A prosthetic thumb is swung by the other hand and must then stay put, so this part passes a spring force of 660 N into the thumb's aluminium bracket as friction. On a 6 mm bolt, measured from the bracket's end face: the bracket has a conical seat of 20° half angle, 8.97 mm wide at that face and running inward to the bolt's hole; outward, a fixed lug with a 9 mm bore stands from 0.2 to 2.7 mm, and the disc springs, 12.5 mm outside, begin at 4.68 mm. A fixed plate lies 7.5 mm to one side of the axis; the room in front of it is 13.8 mm wide, centred on the axis, and reaches 6.9 mm beyond the axis on the far side; the bracket turns 78°, the springs and bolt must not be dragged round, at least 1 N m is wanted from the cone, and 150 are needed a year.

The part rubs on aluminium under load, so I choose phosphor bronze. Cone, sleeve and bore are turned in one chucking, which keeps the cone true to the bolt.

The cone multiplies the friction. At a mean radius of 3.94 mm and a friction of 0.15 it gives 0.15 × 660 × 3.94 / sin 20° = 1.14 N m. A flat face of that radius would give 0.39 N m. The cone is 3 mm long and ends 6.8 mm across, which still leaves a rim round the 6 mm bore.

The 8.97 mm sleeve slides in the lug. A flange 1.4 mm thick takes the springs and stands 0.58 mm off the lug, so the force goes into the cone and wear can be taken up.

The flange is then milled to fit the room, with one flat side 7.42 mm from the axis. This side lies 0.08 mm from the plate and keeps the part from turning with the thumb.

The part in CadQuery (millimetres):

```python
"""Thumb presser. Slides in the fixed lug and presses its cone into the bracket. Its flange lies against the fixed plate, so it cannot turn the springs or the bolt.
Origin on the bolt's axis in the flange's spring face, 4.68 mm outside the bracket's end face; Z points into the bracket, X toward the plate."""

import math
import cadquery as cq

PLAY = 0.03  # of a running or sliding fit, off the shaft
ROOT_BOTTOM = -9
SHIM_T = 0.3
SWING_Z = -23
DRUM_TOP = 3
BOLT_D = 6
BOLT_L = 25
LUG_R = 6.5
PRESSER_D = 9
PRESSER_FLANGE = 1.4
PRESSER_PLAY = 0.08
WASHER_T = 1
CONE_ANGLE, CONE_L = 20, 3  # half angle and length of the presser's friction cone
DISCS = 9
DISC_H = 0.78
PRESSER_L = BOLT_L - WASHER_T - (DRUM_TOP - ROOT_BOTTOM) - DISCS * DISC_H - SHIM_T
PLATE_BOTTOM = -15.5
SWING_RADIUS = PLATE_BOTTOM - SWING_Z


def turned(*corners):
    """A solid of revolution about Z from (diameter, z) corners."""
    half = cq.Workplane("XZ").polyline([(d / 2, z) for d, z in corners]).close()
    return half.revolve(360, (0, 0), (0, 1))


def cone_d(depth):
    return PRESSER_D - PLAY - 2 * depth * math.tan(math.radians(CONE_ANGLE))


d = PRESSER_D - PLAY
flange = (
    cq.Workplane("XY")
    .moveTo(0, LUG_R)
    .threePointArc((-LUG_R, 0), (0, -LUG_R))
    .lineTo(SWING_RADIUS - PRESSER_PLAY, -LUG_R)
    .lineTo(SWING_RADIUS - PRESSER_PLAY, LUG_R)
    .close()
    .extrude(PRESSER_FLANGE)
    .edges("|Z and >X")
    .fillet(0.5)
)
presser = (
    flange
    .union(turned((0, 0), (d, 0), (d, PRESSER_L), (cone_d(CONE_L), PRESSER_L + CONE_L), (0, PRESSER_L + CONE_L)))
    .faces(">Z")
    .workplane(origin=(0, 0, 0))
    .hole(BOLT_D)
)

result = presser
```
